The base of a bench taping machine needs a floor that closes it from below and carries valves and wiring. In millimetres, x runs left from the base's right end, y rearward from its centreline.
- Foot bars lie under both ends, three cross plates stand on top: M5 screws at x 5, 405 and 645, y ±80.
- Side covers rest on it with folded lips, outer faces at y ±167.5. Their M4 screws are at y ±156.5: x 67.25, 202.25 and 337.25 on both sides, 467.5 and 587.5 in front, 422.75 and 458.75 behind. Serrated washers under these screws' heads earth the covers to the floor's underside.
- A welded box fills the corner beyond x 477 and y 100.
- The valve block, under 0.5 kg, takes M4 screws from below at (272, 4) and (288, −30).
- An M4 earth stud stands at (447, 72), an M3 thread for a cable clip at (546.5, 25).
- Yearly need: 120, without press dies.

Cross plates and cover lips all rest on this floor, so it stays a flat sheet without folds. The foot bars and cross plates stiffen it, and its own load is only the covers, valves and wires. DC01 steel 1.5 thick is enough and weighs about 2.4 kg.

One laser program cuts the outline and every hole, which needs no die. The sheet is 650 × 330, so its long edges end 2.5 inside the covers' faces. The left rear corner is cut out with 1.5 of air to the welded box.

In 1.5 of sheet an M3 thread would have only three turns. The cable clip therefore gets a 4.2 hole for a pressed-in nut, and the earth stud is pressed into a 4 hole. The other screws pass through clearance holes into the parts above. The sheet is powder coated, with the earth stud's seat masked so that its washer meets bare steel. On the underside a spot of 10 across is masked round each of the ten cover screws' holes, for the washers that earth the covers.

The part in FreeCAD (millimetres):

```python
"""Floor pan. Origin on its underside, at the base's right end and centreline; x runs to the right, so the brief's x are negative here."""

import FreeCAD as App
import Part
from FreeCAD import Vector

SIDES = (1, -1)
SHEET = 1.5
CLEAR = {3: 3.4, 4: 4.5, 5: 5.5, 6: 6.6}  # ISO 273 clearance holes
CLINCH = {3: (4.2, 6.3, 1.5), 4: (5.4, 7.9, 2)}  # hole, body, height
BASE_L, BASE_W = 650, 335
BAR_L = 330
PAN_GAP = 1.5  # round the welded control box
DECK_W = 200
COVER_LIP, COVER_GAP, COVER_SEAM_X = 20, 0.5, -405
COVER_SCREW_Y = (BASE_W - COVER_LIP) / 2 - 1
CROSS_T = 10
CROSS_X = (-CROSS_T / 2, COVER_SEAM_X, -BASE_L + CROSS_T / 2)
CROSS_SCREW_Y = (-80, 80)
BOX_X = -734
BOX_W = 257
BOX_RIGHT = BOX_X + BOX_W
EARTH_HOLE = 4
MANIFOLD_AT = (-280, -13)
PORT_PITCH = 8
MANIFOLD_HOLES = [(side * PORT_PITCH, side * 17) for side in SIDES]
SIDE_COVERS = {"long": (0, -COVER_SEAM_X - COVER_GAP, (-135, 0, 135)),
               "front": (COVER_SEAM_X, BASE_L + COVER_SEAM_X, (-60, 60)),
               "rear": (COVER_SEAM_X, COVER_SEAM_X - BOX_RIGHT - COVER_GAP, (-18, 18))}
PAN_BOND_AT = (-447, 72)  # the earth stud
CLIP_REACH = 6.5
ANCHOR_AT = (-553, 25)  # middle of the wires in the cable clip; its screw sits CLIP_REACH to the right


def block(x, y, z):
    return Part.makeBox(x[1] - x[0], y[1] - y[0], z[1] - z[0], Vector(x[0], y[0], z[0]))


def drill(d, points):
    """Plain holes through the sheet."""
    return [Part.makeCylinder(d / 2, SHEET, Vector(x, y, 0)) for x, y in points]


def rounded(x, y, z, radius):
    box = block(x, y, z)
    corners = [e for e in box.Edges if e.BoundBox.XLength < 0.01 and e.BoundBox.YLength < 0.01]
    return box.makeFillet(radius, corners)


def cover_screws(kind, side):
    right, length, holes = SIDE_COVERS[kind]
    return [(right - length / 2 + x, side * COVER_SCREW_Y) for x in holes]


COVER_PLACES = {"Long cover": ("long", 1), "Crank cover": ("long", -1), "Front cover": ("front", -1), "Rear cover": ("rear", 1)}
MANIFOLD_SCREWS = [(MANIFOLD_AT[0] + x, MANIFOLD_AT[1] + y) for x, y in MANIFOLD_HOLES]
ANCHOR_SCREW = (ANCHOR_AT[0] + CLIP_REACH, ANCHOR_AT[1])

piece = block((-BASE_L, 0), (-BAR_L / 2, BAR_L / 2), (0, SHEET))
piece = piece.cut(rounded((BOX_X, BOX_RIGHT + PAN_GAP), (DECK_W / 2 - PAN_GAP, BASE_W), (0, SHEET), 2))

holes = drill(CLEAR[5], [(x, y) for x in CROSS_X for y in CROSS_SCREW_Y])
holes += drill(CLEAR[4], [p for place in COVER_PLACES.values() for p in cover_screws(*place)])
holes += drill(CLEAR[4], MANIFOLD_SCREWS)
holes += drill(EARTH_HOLE, [PAN_BOND_AT])
holes += drill(CLINCH[3][0], [ANCHOR_SCREW])

result = piece.cut(holes).removeSplitter()
Part.show(result)
```
